A coil spring sets a gas regulator's outlet pressure by pushing on a thin metal diaphragm. The part wanted here spreads that push and limits how far gas can lift the diaphragm.

- Datum: the diaphragm's dry face at rest. It is flat out to 29.5 mm diameter; from there to 50.5 mm a wave rises 1.2 mm.
- The spring's lower end is 4 mm above the datum. It is 19 mm inside and 29 mm outside, and gives up to 1,070 N.
- The bonnet round the part is bored 50 mm up to 2 mm height, 36.2 mm up to 4.5 mm, and 31 mm above that.
- The part moves 0.6 mm down, and must stop after 0.5 mm up.
- If the regulator fails open, gas lifts it with 2.6 kN.
- It works in air, −10 to 71 °C.
- Make 1,200 a year.

The plate works on the dry side, so it needs no gas-grade steel. It is turned from 303, which cuts fast.

It has three steps. The foot is 30 mm wide and 2 mm high, and covers the diaphragm's flat. Its 0.5 mm chamfer ends the contact at 29 mm, before the foil starts to rise. Above it a 36 mm rim, 2 mm thick, passes over the wave's inner slope with about 1 mm to spare at rest.

The rim slides in the 36.2 mm bore, which keeps the plate central; 0.9 mm of its full width is still in the bore at the lowest point. Its top lies 4 mm up, so it meets the bonnet's shoulder after 0.5 mm. There 2.6 kN rests on a ring from 31 to 35 mm: 2,600 / 207 = 13 MPa.

An 18.5 mm spigot, 4 mm long, centres the spring with 0.25 mm of play all round.

CAD program (CadQuery, mm):

```python
"""Backing plate."""

import cadquery as cq

WAVE_ROOM = 2
PLATE = 36
PLATE_THICK = 4
PLATE_FOOT = 30
SPIGOT = 18.5
SPIGOT_LONG = 4

plate = (
    cq.Workplane("XY")
    .circle(PLATE_FOOT / 2)
    .extrude(WAVE_ROOM)
    .faces("<Z")
    .chamfer(0.5)
)

plate = plate.union(
    cq.Workplane("XY", origin=(0, 0, WAVE_ROOM))
    .circle(PLATE / 2)
    .extrude(PLATE_THICK - WAVE_ROOM)
    .faces(">Z")
    .chamfer(0.5)
)

plate = plate.union(
    cq.Workplane("XY", origin=(0, 0, PLATE_THICK))
    .circle(SPIGOT / 2)
    .extrude(SPIGOT_LONG)
    .faces(">Z")
    .chamfer(0.5)
)

result = plate
```
